32,000 of these are needed a year, 80 for each refrigerated cabinet. They enlarge the surface of a condenser that hangs upright behind the cabinet and is cooled only by rising air.

- The condenser tube is mild steel, 6 mm in diameter, with 21 level passes 66 mm apart, 1320 mm from first to last.
- The pieces stand upright across all passes, 40 on the front of the tube and 40 on the rear, 9 mm apart, and join it at every crossing.
- Together they must add at least 0.6 m² of surface.
- Expect about 12 W/m²K to the air. Most of each piece should work nearly as warm as the tube.
- Free space: 8 mm to either side of the tube's axis, and 30 mm beyond the outer passes.
- Room air, sometimes damp.

Eighty straight wires over 1320 mm need a diameter of at least 1.8 mm to give 0.6 m². I choose 2 mm, which gives 80 x 3.14 x 2 x 1336 = 0.67 m². On the tube's surface such a wire reaches 5 mm from the tube's axis, inside the 8 mm allowed.

Mild steel welds directly to the steel tube. It conducts less well than copper, but heat travels only 33 mm from a crossing to mid-span. At 12 W/m²K the wire still works at about 86% of a perfectly warm one.

The length of 1336 mm leaves 8 mm beyond each outer pass, so the end welds don't sit on a cut edge. The wire is cut straight from stock with no other shaping. Black paint after welding keeps rust off and helps it radiate.

The part in FreeCAD (millimetres):

```python
"""Condenser wire."""

import FreeCAD as App
import Part
from FreeCAD import Vector

PASS_PITCH = 66
PASSES = 21
CONDENSER_H = PASS_PITCH * (PASSES - 1)
FIN_D = 2
FIN_L = CONDENSER_H + 16

result = Part.makeCylinder(FIN_D / 2, FIN_L, Vector(0, 0, 0), Vector(0, 0, 1))
Part.show(result)
```
